On a robotic mower each caster's steel stem turns in a closed tower and drops 7 mm when the mower is lifted. A switch above the tower's roof notices this by a magnet. Your piece sits on top of the stem, holds that magnet and lets the stem turn against the roof.

Datum: the stem's top end. The stem is 7.94 mm in diameter. A clip occupies it from 5.75 mm down. The magnet is 4 mm across and 3 mm high and should stand on the stem. The tower is of polypropylene with 30% glass fibre. Its roof is 4.5 mm up; its bore there is 13.5 mm, with a 1.75 mm corner radius.

The roof presses with 20 N all the time and 100 N over bumps, while the stem turns freely. There is no lubrication and some damp. The magnet must be as near the roof as you dare. 100,000 a year.

A small cap that rubs dry on plastic for years is a job for acetal, and at this number it is moulded. The glass in the roof may wear it faster than plain plastic would. Wear lets the magnet rise toward the roof, which does no harm, but it also thins the plastic over the magnet and widens the flat on top: half a millimetre would leave 1 mm of skin and a flat of 7.5 mm, with a quarter more drag. So turn a cap under 20 N against a moulded roof, for as many turns as the mower's life has, and measure what is left.

It grips the top 5 mm of the stem with a 7.86 mm bore, a light press with a lead-in at the mouth, and stops just short of the clip. Each time the mower is set down, the roof pushes it home again. But the roof can't keep it on: with the mower lifted there are 7 mm free above the cap, and it grips only 5. The press alone must hold it then, so no bore may come out as wide as its stem.

The magnet has a pocket of 4.2 x 3 mm in the middle. Over it I leave 1.5 mm of plastic. That is thin, but it needn't count on the magnet, which may come out a little lower than its pocket. The wall round the pocket stands on the stem's end too, and the skin, spanning 4.2 mm under 3.5 MPa, bends with no more than 9 MPa, against some 60 that acetal bears.

The top narrows to a flat of 6 mm. This keeps the rubbing radius and so the drag small, and clears the tower's rounded corner. At 100 N the flat carries 3.5 MPa, easy for acetal. The body, 12.2 mm across, stays free of the bore.

CAD program (CadQuery, mm):

```python
"""Stem cap. Holds the lift magnet on the stem, and is its thrust pad. Its press on the stem keeps it on. Heights are from the ground; the stem's top end is at STEM_TOP."""

import cadquery as cq

STEM_D = 7.94
STEM_TOP = 151
BUSH_TOP = 138
CASTER_DROP = 7
TOWER_ROOF = 155.5
SENSOR_MAGNET = (4, 3)


def turned(profile):
    """A profile of corners (r, z) revolved about z."""
    return cq.Workplane("XZ").polyline(profile).close().revolve(360, (0, 0), (0, 1))


STEM_CAP_Z = BUSH_TOP + CASTER_DROP + 1

grip, pocket, high = STEM_D / 2 - 0.04, SENSOR_MAGNET[0] / 2 + 0.1, SENSOR_MAGNET[1]
cap = turned([
    (grip + 0.4, STEM_CAP_Z),
    (6.1, STEM_CAP_Z),
    (5.9, TOWER_ROOF - 2),
    (3, TOWER_ROOF),
    (0, TOWER_ROOF),
    (0, STEM_TOP + high),
    (pocket, STEM_TOP + high),
    (pocket, STEM_TOP),
    (grip, STEM_TOP),
    (grip, STEM_CAP_Z + 0.4),
])

result = cap
```
